Design the shaft that carries and drives one wheel of a 1.25 kg pipe crawler. Zero is the inboard face of the inner bearing, plus is outboard.
- Two 8 × 14 × 4 mm bearings lie at 0 to 4 and 11.5 to 15.5 mm. Their inner rings are 9.4 mm outside.
- The wheel has a metal sleeve 6.3 mm long with a 6 mm square hole. Its nose must stop at 15.7 mm, to leave 0.2 mm of end play. The wheel comes off from outside.
- A 12 mm coupling disc faces you at -6.1 mm, with two dogs in line across it, 3.9 mm wide and 3 mm long.
- The motor's 5.4 mm shaft ends at -3.5 mm, and may lie 0.8 mm off your axis.
- Inboard of zero the housing's bore is 14.4 mm.

Peak torque is 0.14 N m. A hard landing puts 35 N across the shaft at 11 mm, and 13 N along it at the tyre's 32.5 mm radius. Expect damp and grit. 40 a year.

Everything sits on one line, so I turn the piece from 6061-T6 bar in one chucking, and mill its square while it stands. The slot and recess in its other end follow after parting off.

A 12 mm head, 5.7 mm long, stays inboard. A 9.4 mm step on it touches only the bearing's inner ring. The 7.99 mm journal pushes into both bearings by hand and ends at 15.7 mm, where its shoulder stops the sleeve.

Beyond it a 5.9 mm square, 5.5 mm long, drives the wheel. It is 0.8 mm shorter than the sleeve, so a washer under an M3 screw clamps the sleeve and not the axle's end.

The square's root is the weakest section. The landing gives at most 13 × 32.5 + 35 × 4.7 = 590 N mm there. Bent across its corners, with the M3 hole taken off, its modulus is about 24 mm³: 25 MPa, far below yield.

In the head, a slot 4 mm wide and 3.2 mm deep takes the dogs. A 7 mm recess leaves the motor shaft its 0.8 mm all round.

The part in build123d (millimetres):

```python
"""Wheel axle. Origin in the shoulder that bears on the inner bearing, +z outward; its square end drives the hub sleeve"""

from build123d import *

LEAD_IN = 0.4
TYRE_W = 22
HUB_BOSS_L = 5
HUB_GAP = 1.5
WHEEL_OUT = 34
POD_W = 33
MOTOR_WALL = 3
MOTOR_PAD = 3
DRIVE_WALL = MOTOR_WALL + MOTOR_PAD
SHAFT_NECK = 1
BEARING_BORE = 8
BEARING_W = 4
INNER_RING_D = 9.4
AXLE_PLAY = 0.01
AXLE_END_PLAY = 0.2
DISC_T = 5
DOG_W = 3.9
DOG_PLAY = 0.1
DISC_END_PLAY = 0.4
AXLE_HEAD_D, AXLE_HEAD_L, AXLE_SHOULDER_L, AXLE_SLOT_DEPTH, AXLE_RECESS_D = 12, 5.7, 0.5, 3.2, 7
SQUARE, SQUARE_PLAY, SQUARE_L, AXLE_THREAD_L, AXLE_DRILL = 6, 0.1, 5.5, 7.5, (2.5, 10)
AXLE_D = BEARING_BORE - AXLE_PLAY
AXLE_SLOT_W = DOG_W + DOG_PLAY
HOUSING_L = WHEEL_OUT + TYRE_W / 2 - HUB_BOSS_L - HUB_GAP - POD_W / 2
DISC_AT = SHAFT_NECK + DISC_END_PLAY - DRIVE_WALL  # this and the bearings' places: from the pod's outer face
BEARINGS_AT = [DISC_AT + DISC_T + DISC_END_PLAY + AXLE_HEAD_L, HOUSING_L - BEARING_W]
JOURNAL_L = HOUSING_L - BEARINGS_AT[0] + AXLE_END_PLAY
HANGING = (Align.CENTER, Align.CENTER, Align.MAX)

head, shoulder, journal, end = AXLE_HEAD_D / 2, INNER_RING_D / 2, AXLE_D / 2, JOURNAL_L + SQUARE_L
with BuildPart() as axle:
    with BuildSketch(Plane.XZ):
        Polygon((0, -AXLE_HEAD_L), (head, -AXLE_HEAD_L), (head, -AXLE_SHOULDER_L), (shoulder, -AXLE_SHOULDER_L), (shoulder, 0),
                (journal, 0), (journal, end - 3 * LEAD_IN), (journal - 3 * LEAD_IN, end), (0, end), align=None)
    revolve()
    with BuildSketch(Plane.XY.offset(JOURNAL_L)):
        Circle(AXLE_D)
        Rectangle(SQUARE - SQUARE_PLAY, SQUARE - SQUARE_PLAY, mode=Mode.SUBTRACT)
    extrude(amount=SQUARE_L, mode=Mode.SUBTRACT)
    # Slot for the coupling's dogs, and room round the end of the motor's shaft
    with BuildSketch(Plane.XY.offset(-AXLE_HEAD_L)):
        Rectangle(AXLE_SLOT_W, 2 * AXLE_HEAD_D)
        Circle(AXLE_RECESS_D / 2)
    extrude(amount=AXLE_SLOT_DEPTH, mode=Mode.SUBTRACT)
    with Locations((0, 0, end)):
        Cylinder(1.5, AXLE_THREAD_L, align=HANGING, mode=Mode.SUBTRACT)
        Cylinder(AXLE_DRILL[0] / 2, AXLE_DRILL[1], align=HANGING, mode=Mode.SUBTRACT)

result = axle.part
```
